A clamp's piston rod drives its toggle through this coupling, which must also let the fitter set the rod's reach to a fraction of a millimetre. With the toggle shaft's centre as datum, a bushing 29.035 mm outside and 12.6 mm long is pressed in there, between two links whose inner faces are 13 mm apart and whose round ends have a radius of 17.45 mm; the links swing from square to the rod to in line with it. The rod comes from below with a 3/4-16 stud 38 mm long, its shoulder 76 mm from the datum, and a jam nut 10.7 mm high locks the setting. The coupling travels in a channel 38.2 mm wide. It pushes with 3.2 kN and pulls with 2.9 kN, in 2,000 clamps a year.

The loads are small, so plain C45 flat bar, milled, bored, tapped and blackened, is enough.

The body is 34.9 mm wide, which leaves about 1.6 mm each side in the channel, and 25.4 mm thick, which leaves 3.2 mm of steel beside the thread. Toward the shaft it thins to a 12.6 mm tongue that fits between the links. The tongue starts 20.5 mm below the eye's centre, so the links' ends swing past with 3 mm to spare. The eye is 29 mm, a 0.035 mm press for the bushing. The wall round it is 3 mm, and the pull stresses it to 2.9 kN / 75 mm² = 39 MPa.

The length below the eye's centre is 60 mm. This leaves 16 mm above the rod's shoulder for the jam nut, and 22 mm of stud in the thread. The thread is 29 mm deep and the drilling 33 mm, so the rod can also be set further in.

The model, in FreeCAD:

```python
"""Coupling."""

import FreeCAD as App
import Part
from FreeCAD import Vector
from math import radians, tan

ROD_THREAD = (19.05, 1.588)  # 3/4-16 UNF
LUG_T = 12.6
COUPLING_EYE = 29
NOSE_R, COUPLING_T, COUPLING_L, TONGUE_L, COUPLING_TAP, COUPLING_DRILL = 34.925 / 2, 25.4, 60, 20.5, 29, (17.5, 33)


def tapped_hole(thread, length, drill):
    """The room of a blind tapped hole below Z = 0; drill is its diameter and full depth."""
    r, depth = drill[0] / 2, drill[1]
    down = Vector(0, 0, -1)
    tap = Part.makeCylinder(thread[0] / 2, length, Vector(0, 0, 0), down)
    bore = Part.makeCylinder(r, depth, Vector(0, 0, 0), down)
    tip = Part.makeCone(r, 0, r * tan(radians(20)), Vector(0, 0, -depth), down)
    return tap.multiFuse([bore, tip])


z = -COUPLING_T / 2
nose = Part.Arc(Vector(NOSE_R, 0, z), Vector(0, NOSE_R, z), Vector(-NOSE_R, 0, z)).toShape()
sides = Part.makePolygon([
    Vector(-NOSE_R, 0, z),
    Vector(-NOSE_R, -COUPLING_L, z),
    Vector(NOSE_R, -COUPLING_L, z),
    Vector(NOSE_R, 0, z),
])
coupling = Part.Face(Part.Wire([nose] + sides.Edges)).extrude(Vector(0, 0, COUPLING_T))
coupling = coupling.cut(Part.makeCylinder(COUPLING_EYE / 2, COUPLING_T, Vector(0, 0, z)))

for side in (1, -1):
    coupling = coupling.cut(
        Part.makeBox(
            3 * NOSE_R, COUPLING_L, COUPLING_T,
            Vector(-1.5 * NOSE_R, -TONGUE_L, side * (LUG_T + COUPLING_T) / 2 - COUPLING_T / 2),
        )
    )
coupling = coupling.cut(
    tapped_hole(ROD_THREAD, COUPLING_TAP, COUPLING_DRILL)
    .rotated(Vector(0, 0, 0), Vector(1, 0, 0), 90)
    .translated(Vector(0, -COUPLING_L, 0))
)

result = coupling
Part.show(result)
```
